The moving rod of an electric cylinder links its piston to the flange at its outer end. Piston and flange both have M32 × 1.5 threads that take 12 mm, and the faces they butt against must be 330 mm apart.

It slides through a bronze bush with a bore of 34.93 mm once pressed in, and a rubber wiper. A 25 mm ball screw, with a 26.6 mm plastic guide on its tip, runs up inside. As it does so, air has to get out into the barrel just above the piston, not through the ball nut's grease. Peak load is 12 kN, push or pull. The joint centres at the cylinder's two ends are up to 893 mm apart. The threads are tightened with a spanner near the flange. The exposed length meets dust. Make 600 a year.

Because the screw runs inside, the rod is a tube: drawn C45 with a 27 mm bore, which gives the guide 0.2 mm a side. The outside is ground and hard chromed to 34.85 mm, for bush, wiper and dust.

Overall it is 354 mm long: 330 mm between shoulders and a 12 mm thread at each end. The weakest section is the thread relief, 29.8 mm over the 27 mm bore, or 125 mm². There 12 kN gives 96 MPa, which is low for C45. As a check on buckling, a tube of this section over the full 893 mm would carry about 120 kN.

Two flats, 32 mm apart and 8 mm long, lie right under the flange for the spanner. A 4 mm cross hole, 4 mm above the piston's face, lets the air inside pass into the barrel.

The model, in CadQuery:

```python
"""Rod."""

import cadquery as cq

LEAD_IN = 0.5
ROD_BORE = 27
ROD_D = 34.85
ROD_L = 354
ROD_THREAD = 32
ROD_END = 12
ROD_RELIEF_D = 29.8
ROD_RELIEF_W = 2.5
ROD_FLATS, ROD_FLATS_L = 32, 8  # for a spanner, close under the flange, where the wiper does not reach
ROD_VENT_D, ROD_VENT_Z = 4, ROD_END + 4  # the hollow rod breathes into the barrel, past the ball nut


def half_section(points):
    """The sketch of a round piece, from (diameter, z) points."""
    return cq.Workplane("XZ").polyline([(d / 2, z) for d, z in points]).close()


ROD_TIP = [(ROD_THREAD - 2.4, 0), (ROD_THREAD, 1.2), (ROD_THREAD, ROD_END - ROD_RELIEF_W), (ROD_RELIEF_D, ROD_END - ROD_RELIEF_W), (ROD_RELIEF_D, ROD_END),
           (ROD_D - 2 * LEAD_IN, ROD_END), (ROD_D, ROD_END + LEAD_IN)]

tip = [(ROD_BORE, 0), *ROD_TIP]
rod = half_section(tip + [(d, ROD_L - z) for d, z in tip[::-1]]).revolve(360, (0, 0, 0), (0, 1, 0))

flats = (
    cq.Workplane("XY", origin=(0, 0, ROD_L - ROD_END))
    .rarray(1, ROD_FLATS + ROD_D, 1, 2)
    .rect(ROD_D, ROD_D)
    .extrude(-ROD_FLATS_L)
)
vent = cq.Workplane("XZ", origin=(0, 0, ROD_VENT_Z)).circle(ROD_VENT_D / 2).extrude(-ROD_D / 2)

result = rod.cut(flats).cut(vent)
```
